Needed: the right hind leg of a battery cat, 200,000 a year. It rocks about 15° forward and 13° back on a fixed hip post, driven by a bar.

All sizes are from the hip axis at the leg's inner rim, x outward, y rearward, z up:

- Hip post: 8 mm across to x 5, then 6 mm to x 8.5. A screw with an 8 mm washer head holds the leg on; it seats on the post's end and must leave the leg free.
- Drive pin: 7 mm, tapering to 6.8, 12.5 mm above the hip, reaching x 9.5.
- Paw: seat 42 mm below the hip, centred on x 12.7, y 6.3; sleeve 11.2 × 12.5 mm inside, 7.5 mm deep; above the seat, a pocket 13.5 × 15.6 mm and up to 4.8 mm deep takes the ankle; snaps on once.
- Body recess: 27 mm above, 16 ahead, 21 behind. Outward, 32 mm is free.

Worst load: 20 N fore or aft at the sole, 56 mm down, with the drive pin held.

With the drive pin held, 20 N at the sole becomes 20 × 56 / 12.5 = 90 N on the pin's socket. That force decides the inside of the leg.

The socket is a boss 9.7 mm across with a 7.35 mm mouth and a lead-in, because the pin has to be found blind when the leg goes on. A 1.2 mm web ties it down to the hip hub, and side ribs at the same height run out to the skin.

The leg is moulded in ABS with 1.6 mm walls. Its inner side is open, so hub, socket and screw well all draw along x without a slide. The hub is bored 8.25 mm for the post's thick root and 6.2 mm beyond it. It stops at x 8.2, which leaves 0.3 mm of post for the screw to seat on.

Below, the ankle narrows to a tenon. Two slits turn its flanks into springy arms with barbs that catch under the paw's sleeve.

The part in build123d (millimetres):

```python
"""Rear leg right. Drawn with x outward, then mirrored: in the result, outward is -x.
LEG_X, POST_END and STEP_END count from the cat's middle; the leg's inner rim lies at LEG_X."""

import math
from functools import cache
from itertools import accumulate
from build123d import *

LEG_WALL = 1.6
RIB = 1.2
SKIN_DRAFT, DRAFT = 1.5, 0.7  # degrees: sculpted faces; bosses, ribs and recesses
PLAY = 0.15  # a side, between mouldings
LEAD = 0.5  # lead-in on bores, sockets and pegs
GUIDE_D = 6
HIP_LEVER = 12.5
LEG_X = 22.5
POST_END = 31
POST_D = 6
STEP_END, STEP_D, HIP_STEP_D = 27.5, 7, 8  # thick roots of the crank pins and the hip posts
BAR_PIN_D = 7
SLOT_RIBS = (8.4, 13)
BRACE_T = 1.4
GROOVE_W, GROOVE_DEPTH = 1, 0.4
RIM_BLEND = 2.2
LEG_WELL_D, KNEE_D, KNEE_X = 9.4, 11, 23.5
ANKLE_X, ANKLE_SIZE, TENON_SIZE, TENON_L = 12.7, (13, 15), (11, 12.8), 10.6
BARB, TENON_SLIT = 0.5, (3.4, 4.7)
ANKLE_PIP = (1.2, 0.7, 5)  # diameter, height, place above the paw's seat
FRONT_LEG = dict(
    top=([(21, -3, 2.4), (19.5, 10, 2.3), (14, 19.5, 2.3), (5, 23.3, 2.3), (-4, 20.7, 2.3), (-10, 11, 2.2), (-11, 0, 2.2), (-6, -10, 2.4), (5, -16, 2.5), (16, -14, 2.5)], 22.3, (3.5, -1, 0.08, 0.08)),
    limbs=[[(-2, -8, 17.5, 18.5, 8), (-10, -5, 20.6, 21, 7), (-18, 0, 22.2, 21.7, 5.5), (-25, 3.3, 22.8, 21.7, 5)]],
    shin=[(-18.5, 4, 21.6, 20.9, 4), (-29, 3.9, 21.4, 20.6, 4), (-36, 2.6, 18.8, 19.9, 4)],
    flap=[(9, -22), (11.5, -30), (16, -31.5), (17, -22)], flap_x=21.4,
    lines=[[(-5.5, 25), (-3.7, 19), (-3.6, 14), (-4.4, 8), (-2.5, 2.5)], [(2, 2.5), (7, 2.7), (13, -0.5), (23, -3.5)]],
    creases=[], knee=(10.5, -18), cross=45, ankle_y=9, length=58.6)
REAR_LEG = dict(
    top=([(18, 0, 2.7), (16, 14, 2.5), (9, 23.7, 2.3), (0, 26.2, 2.3), (-9, 21, 2.3), (-14, 8, 2.4), (-12.5, -4, 2.6), (-6.5, -14, 3), (4, -18, 3.2), (14, -13.5, 3.2)], 22, (1, -1, 0.08, 0.08)),
    limbs=[[(-1, -10.5, 14.5, 16.5, 6), (-9, -9.6, 15.8, 19.8, 6), (-20.5, -4.2, 15.2, 19.6, 5)],
           [(-14.5, -9.2, 16.7, 21.5, 5), (-21, -6.2, 16.5, 21.5, 5), (-28, -2.5, 16.3, 21.2, 5)]],
    shin=[(-21.5, -1.2, 15.3, 20.2, 4), (-29.5, -1.2, 14.9, 19.8, 4), (-35, -1.2, 14.3, 19.5, 4)],
    flap=[(3, -25), (5.5, -33), (10, -34), (10.8, -25)], flap_x=20.8,
    lines=[[(0.5, 28), (-1.5, 22), (-2.5, 17), (-2.1, 11), (-1.5, 3)]],
    creases=[[(-13, -13.3), (-4, -13.3), (5, -13.3)], [(1.5, 2), (6.2, 0), (7.4, -5), (7.5, -12)]], knee=(7.5, -14.5), cross=0, ankle_y=6.3, length=56)
RIM_SLANT = [(0, -9), (4, -25)]  # (x, z): the inner rim leans out below the torso
PAW_SEAT = 14
PAW_SLEEVE = 7.5


def tan(degrees):
    return math.tan(math.radians(degrees))


def polar(radius, degrees, about=(0, 0)):
    return about[0] + radius * math.cos(math.radians(degrees)), about[1] + radius * math.sin(math.radians(degrees))


def grown(points, by):
    """An anticlockwise outline, moved outward."""
    ps, out = [Vector(*p) for p in points], []
    for a, p, b in zip(ps[-1:] + ps, ps, ps[1:] + ps[:1]):
        s, t = (p - a).normalized(), (b - p).normalized()
        q = p + Vector(s.Y + t.Y, -s.X - t.X) * (by / (1 + s.dot(t)))
        out.append((q.X, q.Y))
    return out


def oblong(at, length, width, degrees=0):
    """The corners of a rectangle about a place."""
    return [polar(b * width / 2, degrees + 90, polar(a * length / 2, degrees, at)) for a, b in ((-1, -1), (1, -1), (1, 1), (-1, 1))]


def outline(points, height, plane=Plane.YZ, smooth=False):
    corners = [plane.from_local_coords((*p, height)) for p in points]
    if not smooth:
        return Wire.make_polygon(corners)
    ring, count = Edge.make_spline(corners, periodic=True), len(corners)
    return Wire([ring.trim(k / count, (k + 1) / count) for k in range(count)])


def slab(points, start, end, draft=DRAFT, plane=Plane.YZ, smooth=False):
    """A prism along the plane's normal that widens by its draft from start to end."""
    far = grown(points, abs(end - start) * tan(draft))
    return Solid.make_loft([outline(points, start, plane, smooth), outline(far, end, plane, smooth)], ruled=True)


def post(at, start, end, d, draft=DRAFT, plane=Plane.YZ, lead=0):
    """A round boss or hole along the plane's normal, d across at its start. A lead chamfers a boss there; a negative one opens a hole's mouth."""
    base, length = Plane(plane.from_local_coords((*at, start)), x_dir=plane.x_dir, z_dir=plane.z_dir * math.copysign(1, end - start)), abs(end - start)
    if lead:
        return turned([(0, 0), (d / 2 - lead, 0), (d / 2 + abs(lead) * tan(draft), abs(lead)), (d / 2 + length * tan(draft), length), (0, length)], base)
    return Solid.make_cone(d / 2, d / 2 + length * tan(draft), length, base) if draft else Solid.make_cylinder(d / 2, length, base)


def stripe(line, width, start, end):
    """A band that follows a line in side view, drawn along x."""
    path = Edge.make_spline([(start, *p) for p in line])
    sides = [[path @ (k / 8) + (path % (k / 8)).cross(Vector(way * width / 2, 0, 0)) for k in range(9)] for way in (1, -1)]
    rim = Wire([*(Edge.make_spline(s) for s in sides), *(Edge.make_line(sides[0][k], sides[1][k]) for k in (0, -1))])
    return Solid.extrude(Face(rim), (end - start, 0, 0))


def turned(profile, plane, grow=0, blend=()):
    """A body of revolution about the plane's normal, from rows (radius, height); the rows named in blend are rounded."""
    rows = [plane.from_local_coords((r if was else 0, 0, h)) for (was, _), (r, h) in zip(profile, grown(profile, grow))]
    face = Face(Wire.make_polygon(rows))
    for k in blend:
        face = face.fillet_2d(RIM_BLEND, [face.vertices().sort_by_distance(rows[k])[0]])
    return Solid.revolve(face, 360, Axis(plane.origin, plane.z_dir))


def pillow(rows, height, crown, inset=0, plane=Plane.YZ, both=False, steps=13):
    """A smooth body that rises from an outline to a crown, with draft; it starts just behind the plane. inset gives a parallel skin, both adds the other side."""
    cu, cv, flat_u, flat_v = crown
    base = [Vector(u, v) for u, v, _ in rows]
    top = [Vector(cu + flat_u * (p.X - cu), cv + flat_v * (p.Y - cv)) for p in base]
    runs, fulls = [(p - q).length for p, q in zip(base, top)], [r[2] for r in rows]
    run, full = sum(runs) / len(rows), sum(fulls) / len(rows)
    knots = [0, *accumulate((q - p).length for p, q in zip(base, base[1:] + base[:1]))]
    rings = []
    for k in range(-1, steps + 1):
        out, up = polar(1, 90 * k / steps)
        out, up = (v / (abs(out) ** full + abs(up) ** full) ** (1 / full) for v in (out, up))
        rise = min(max(up, 0), 1)
        slope = math.atan2(run * rise ** (full - 1), height * abs(out) ** (full - 1))
        ring = [q + (p - q) * ((1 - rise ** n) ** (1 / n) * (1 - tan(SKIN_DRAFT) * height * up / r)) for p, q, r, n in zip(base, top, runs, fulls)]
        along = [((b - p).normalized() + (p - a).normalized()).normalized() for a, p, b in zip(ring[-1:] + ring, ring, ring[1:] + ring[:1])]
        rings.append([p + Vector(-t.Y, t.X) * (inset * math.cos(slope)) + Vector(0, 0, height * up - inset * math.sin(slope)) for p, t in zip(ring, along)])
    if both:
        rings = [[Vector(p.X, p.Y, -p.Z) for p in ring] for ring in rings[:1:-1]] + rings[1:]
    return Solid.make_loft([Wire([Edge.make_spline([plane.from_local_coords(p) for p in ring], periodic=True, parameters=knots)]) for ring in rings])


def limb(rows, inset=0):
    """A channel-shaped length of leg, lofted down through its rows; its flanks and both ends have draft along x."""
    wires = []
    for k, (z, front, rear, x, radius) in enumerate(rows):
        end, lean = (k == len(rows) - 1) - (k == 0), x * tan(SKIN_DRAFT)
        face = Face(Wire.make_polygon([(-3, front + inset), (x - inset, front + inset + lean), (x - inset, rear - inset - lean), (-3, rear - inset)]))
        face = face.fillet_2d(radius - inset, [v for v in face.vertices() if v.X > 0])
        wires.append(face.outer_wire().moved(Location((0, 0, z + end * inset), (0, -SKIN_DRAFT * end, 0))))
    return Solid.make_loft(wires)


def leg_rows(leg):
    """The leg's lengths below its top: upper parts, shin, and the tenon for the paw."""
    seat, y = PAW_SEAT - leg["length"], leg["ankle_y"]
    row = lambda z, size, radius: (z, y - size[1] / 2, y + size[1] / 2, ANKLE_X + size[0] / 2, radius)
    return [*leg["limbs"], [*leg["shin"], row(seat, ANKLE_SIZE, 4)]], [row(z, TENON_SIZE, 3.2) for z in (seat + 3, seat - TENON_L)]


def leg_room(leg, grow=0):
    lengths, tenon = leg_rows(leg)
    with BuildPart() as room:
        add(pillow(*leg["top"], LEG_WALL - grow))
        for rows in lengths:
            add(limb(rows, LEG_WALL - grow))
        add(limb([(z + way * 3, *rest) for (z, *rest), way in zip(tenon, (1, -1))], RIB - grow))
        add(post(leg["knee"], KNEE_X - LEG_WALL - 0.3 + grow, 8, KNEE_D - 2 * (LEG_WALL - grow)))
    return room.part


def leg_inside(leg, shift=0):
    """All that lies on the torso's side of the leg's rim."""
    seat, ankle = PAW_SEAT - leg["length"], ANKLE_X - ANKLE_SIZE[0] / 2
    rim = [(0, 60), *RIM_SLANT, (ankle, seat + 2), (ANKLE_X - TENON_SIZE[0] / 2, seat - 0.2), (ANKLE_X - TENON_SIZE[0] / 2, -90)]
    return slab([(-40, 60), (-40, -90), *[(x + shift, z) for x, z in rim[::-1]]], -60, 60, 0, Plane.XZ)


def tenon_slits(leg):
    seat, (near, far) = PAW_SEAT - leg["length"], TENON_SLIT
    return [slab(oblong((leg["ankle_y"] + way * (near + far) / 2, seat - TENON_L / 2 - 0.8), far - near, TENON_L + 0.4), ANKLE_X + 2, ANKLE_X + 7) for way in (1, -1)]


HUB_END = POST_END - LEG_X - 0.3  # the post stands proud, so that its screw can't clamp the leg


@cache
def leg_shell(front):
    leg = FRONT_LEG if front else REAR_LEG
    lengths, tenon = leg_rows(leg)
    with BuildPart() as shell:
        add(pillow(*leg["top"]))
        for line in leg["lines"]:
            add(stripe(line, GROOVE_W, -1, 25) - pillow(*leg["top"], GROOVE_DEPTH), mode=Mode.SUBTRACT)
        add(limb(lengths[0]))
        for line in leg["creases"]:
            add(stripe(line, GROOVE_W, -4, 25) - pillow(*leg["top"], GROOVE_DEPTH) - limb(lengths[0], GROOVE_DEPTH), mode=Mode.SUBTRACT)
        for rows in (*lengths[1:], tenon):
            add(limb(rows))
        add(slab(leg["flap"], leg["flap_x"], leg["flap_x"] - 2, 3))
        # Knee disc with its cross
        add(post(leg["knee"], KNEE_X, 14, KNEE_D, 2, lead=0.3))
        with BuildSketch(Plane.YZ.offset(KNEE_X)), Locations(leg["knee"]):
            Circle(KNEE_D / 2 - 1.1)
            for turn in (0, 90):
                Rectangle(KNEE_D, 1.7, rotation=leg["cross"] + turn, mode=Mode.SUBTRACT)
            Circle(1.7, mode=Mode.SUBTRACT)
        extrude(amount=-0.5, mode=Mode.SUBTRACT)
        # Barbs that catch under the paw's sleeve
        seat = PAW_SEAT - leg["length"]
        catch, tip = seat - PAW_SLEEVE - 0.1, seat - TENON_L + 0.5
        for way in (1, -1):
            flank, crest = (leg["ankle_y"] + way * (TENON_SIZE[1] / 2 + by) for by in (-0.45, BARB))
            add(slab([(flank - way * 0.5, tip), (flank, tip), (crest, catch - 0.4), (crest, catch), (flank - way * 0.5, catch)][::way], 6, ANKLE_X + 2, -DRAFT))
        add(leg_room(leg), mode=Mode.SUBTRACT)
        add(leg_inside(leg), mode=Mode.SUBTRACT)
        add(tenon_slits(leg), mode=Mode.SUBTRACT)
        # Ejector pips on the rim, over the paw
        (pip_d, pip_h, up), (above, ankle), rim = ANKLE_PIP, lengths[-1][-2:], ANKLE_X - ANKLE_SIZE[0] / 2
        for k, way in ((1, 1), (2, -1)):
            y = ankle[k] + (above[k] - ankle[k]) * up / (above[0] - seat) + way * (LEG_WALL / 2 + 0.2)
            add(post((y, seat + up), rim - 0.4 - pip_h, rim, pip_d, 0, lead=0.2))
        # Hub under the screw's well; the guide slot in a front leg, the bar's socket in a rear one, ribbed to the shell
        root = STEP_D if front else HIP_STEP_D
        inner = [post((0, 0), 0, HUB_END, root + 2.4, SKIN_DRAFT), post((0, 0), HUB_END - 2, 25, LEG_WELL_D + 2 * RIB)]
        if front:
            inner += [slab(oblong((way * (GUIDE_D / 2 + PLAY + BRACE_T / 2), 14), BRACE_T, 24), 0.3, 25, 0.6) for way in (1, -1)]
        else:
            inner += [post((0, HIP_LEVER), 0, 25, BAR_PIN_D + 2.7), slab(oblong((0, HIP_LEVER / 2 + 0.5), RIB, 8), 1, 25, 0.5)]
        inner += [slab(oblong((way * 13.4, z), 20, RIB - 0.2), 0.6, 25, 0.6) for way in (1, -1) for z in (SLOT_RIBS if front else [HIP_LEVER])]
        within = pillow(*leg["top"], LEG_WALL / 2)
        for solid in inner:
            add(solid & within)
        add([post((0, 0), 0, STEP_END - LEG_X + 0.4, root + 0.25, -DRAFT, lead=-0.4), post((0, 0), HUB_END, 1, POST_D + 0.2), post((0, 0), HUB_END, 26, LEG_WELL_D - 0.3)], mode=Mode.SUBTRACT)
        if not front:
            add(post((0, HIP_LEVER), 0, 16, BAR_PIN_D + 0.35, -DRAFT, lead=-LEAD), mode=Mode.SUBTRACT)
    return shell.part


part = leg_shell(False)

with BuildPart() as twin:
    add(part)
    mirror(about=Plane.YZ, mode=Mode.REPLACE)

result = twin.part
```
